A hollow post carries one end of a masthead, and a cable chain starts on top of it. The part between them joins all three.

Datum: post axis and masthead underside; x aft, z up.
- Post: 55 × 3 mm tube, ending at z −4.
- Four M5 screws come down from the masthead at x ±5, y ±18.5, 10 mm long below it.
- Chain: 24 (x) × 26 mm, links 30 mm long. Its fixed end has an ear reaching x 20, with M4 screws at x 16.5, y ±5.
- The chain's bend starts at z 260 and falls 250 mm; the fixed link must stay below it.
- An 8 mm lead rises into the chain; two 5 mm leads pass ahead of it at x −16.
- A bought push-in rubber bush, for a 29 × 16 mm slot, guards the leads where they pass through the part. Its lining is 1 mm thick.
- Axial load 306 N, up or down.
- Outdoors; 40 a year.

With its foot at the masthead, the chain would have 10 mm left under the lowest bend, less than its 30 mm fixed link. So the foot is sunk 40 mm into the post, which leaves 50 mm.

That makes the part a deep cup of 6061, turned, pocketed on the mill and anodised. A 48.7 mm spigot goes 46 mm into the tube. Bonded there, it carries 306 N at about 0.04 MPa. A 4 mm rim closes the tube's end.

The pocket is 41 × 27 mm: half a millimetre beside the chain, room for its ear aft, and 8.5 mm ahead for the two thin leads. The thinnest wall, at the corners, is about 2.2 mm. The M5 threads sit beside the pocket, where the metal is thickest.

The 10 mm floor holds the chain's M4 threads. A 29 × 16 mm slot, set forward, lets all three leads up. The bush, pushed in from below, keeps them off its edges and leaves them 27 × 14 mm.

The model, in build123d:

```python
"""Chain cap. The fore upright's cap. The sonar's lead rises through its floor into the chain, those of camera and radar ahead of it."""

from functools import cache
from build123d import *

SIDES = (-1, 1)  # port, starboard
UP = (0, 0, 1)
DOWN = (0, 0, -1)
PITCH = {3: 0.5, 4: 0.7, 5: 0.8, 6: 1, 8: 1.25, 10: 1.5, 12: 1.75}  # ISO metric coarse
UPRIGHT_D = 55
UPRIGHT_WALL = 3
PLUG_RIM = 4
CHAIN_SUNK, CHAIN_POCKET, CHAIN_CAP_FLOOR, CHAIN_CAP_WAY, CHAIN_CAP_SCREWS, CHAIN_EAR = 40, (41, 27, 6.5), 10, (29, 16, -5.5), (10, 37), (16.5, 10)


def toward(at, way, x=None):
    """The place at a point whose z points a given way."""
    return (Plane(at, x, way) if x else Plane(at, z_dir=way)).location


def corners(length, width):
    return [(i * length / 2, j * width / 2) for i in SIDES for j in SIDES]


def hole(d, at, depth, along=DOWN, **more):
    return {"at": tuple(at), "along": tuple(along), "d": d, "depth": depth, **more}


def tap_drill(m, pitch):
    return round(m - pitch + 0.01, 1)


def tapped(m, at, depth, along=DOWN, pitch=None, through=False):
    """A thread of that depth; in a blind hole the tap drill goes three pitches further."""
    lead = pitch or PITCH[m]
    return hole(tap_drill(m, lead), at, depth if through else depth + 3 * lead, along, tap=m, tap_depth=depth, pitch=lead, through=through)


@cache
def hole_shape(d, depth, tap, tap_depth, countersink):
    """A hole along z, with its thread at the major diameter."""
    if tap and tap_depth >= depth:
        d, tap = tap, None
    mouth = [(tap / 2, 0), (tap / 2, tap_depth), (d / 2, tap_depth)] if tap else [(countersink / 2, 0), (d / 2, (countersink - d) / 2)] if countersink else [(d / 2, 0)]
    with BuildPart() as shape:
        revolve(half_section([(0, -0.5), (mouth[0][0], -0.5), *mouth[0 if countersink else 1:], (d / 2, depth), (0, depth)]))
    return shape.part


def drill(holes):
    """Cuts the holes from the part that is being built."""
    shapes = [hole_shape(h.get("ream", h["d"]), h["depth"], h.get("tap"), h.get("tap_depth"), h.get("countersink")) for h in holes]
    add([toward(h["at"], h["along"]) * shape for h, shape in zip(holes, shapes)], mode=Mode.SUBTRACT)


def half_section(points):
    """The section of a round piece from (radius, z) points; a third value is a chamfer, or a fillet if negative."""
    with BuildSketch(Plane.XZ) as section:
        with BuildLine():
            Polyline([p[:2] for p in points], close=True)
        make_face()
        for r, z, size in (p for p in points if len(p) == 3):
            corner = section.vertices().sort_by_distance((r, z))[0]
            chamfer(corner, size) if size > 0 else fillet(corner, -size)
    return section.sketch


def slab(length, width, radius, low, high, at=(0, 0), mode=Mode.ADD):
    """A feature with round corners along z on the part that is being built."""
    with BuildSketch(Plane.XY.offset(low)) as outline:
        with Locations(at):
            RectangleRounded(length, width, radius)
    extrude(outline.sketch, amount=high - low, mode=mode)


def plug_outside(depth):
    rim, spigot = UPRIGHT_D / 2 - 0.1, UPRIGHT_D / 2 - UPRIGHT_WALL - 0.15
    return [(rim, 0, 0.5), (rim, -PLUG_RIM), (spigot, -PLUG_RIM), (spigot, -depth, 1)]


CHAIN_CAP_DEPTH = CHAIN_SUNK + CHAIN_CAP_FLOOR
CHAIN_CAP = [(0, 0), *plug_outside(CHAIN_CAP_DEPTH), (0, -CHAIN_CAP_DEPTH)]
CHAIN_CAP_HOLES = [*(tapped(5, (*at, 0), 12) for at in corners(*CHAIN_CAP_SCREWS)),
                   *(tapped(4, (CHAIN_EAR[0], side * CHAIN_EAR[1] / 2, -CHAIN_CAP_DEPTH), CHAIN_CAP_FLOOR, UP, through=True) for side in SIDES)]

length, width, middle = CHAIN_CAP_WAY
with BuildPart() as cap:
    revolve(half_section(CHAIN_CAP))
    slab(*CHAIN_POCKET, -CHAIN_SUNK, 0, mode=Mode.SUBTRACT)
    slab(length, width, CHAIN_POCKET[2], -CHAIN_CAP_DEPTH, 0, (middle, 0), Mode.SUBTRACT)
    drill(CHAIN_CAP_HOLES)

result = cap.part
```
